- The visible body of a spacer between two glass shelves of an audio stand; it carries the shelves above.
- Datum: the lower shelf's top face. The upper shelf's underside is 233 mm above it.
- A plastic cap closes each end. Its rim is 38 mm across and 5 mm high and lies between tube and shelf; tube and rim should look like one column.
- Each cap has an 18 mm spigot. Its ring ribs are 36.9 mm across and need 0.2 to 0.8 mm of interference. Between the ribs it is 35.6 mm and must stay clear.
- An 8 mm rod runs up the middle.
- Load: 780 N along the axis, with 3 N m of bending at the ends.
- Living room, in plain view.
- 160,000 a year.

Two 5 mm rims out of 233 mm leave a tube 223 mm long. An outside diameter of 38 mm runs flush with the rims. The ribs want a bore of 36.1 to 36.7 mm, so I take 36.4 mm, which means a 0.8 mm wall.

That wall is enough. The section is 93.5 mm², so 780 N gives 8 MPa, and the bending adds under 4 MPa. Welded mild steel tube does this cheaply; a turned or thicker column would only add cost and mass.

The tube is sawn against a stop, because its length sets the shelf spacing and its square ends seat the rims. It has no holes or threads. Powder coat covers the outside and is kept out of the bore, where it would spoil the press fit.

The model, in OpenSCAD:

```openscad
// Long tube. z = 0 is its lower end, 5 mm above the lower shelf's top face.

$fn = 96;

TUBE_D = 38;
TUBE_WALL = 0.8;  // cold-sized welded tube
TUBE_BORE = TUBE_D - 2 * TUBE_WALL;
LONG_TUBE = 223;

eps = 0.01;

difference() {
    cylinder(d = TUBE_D, h = LONG_TUBE);
    translate([0, 0, -eps])
        cylinder(d = TUBE_BORE, h = LONG_TUBE + 2 * eps);
}
```
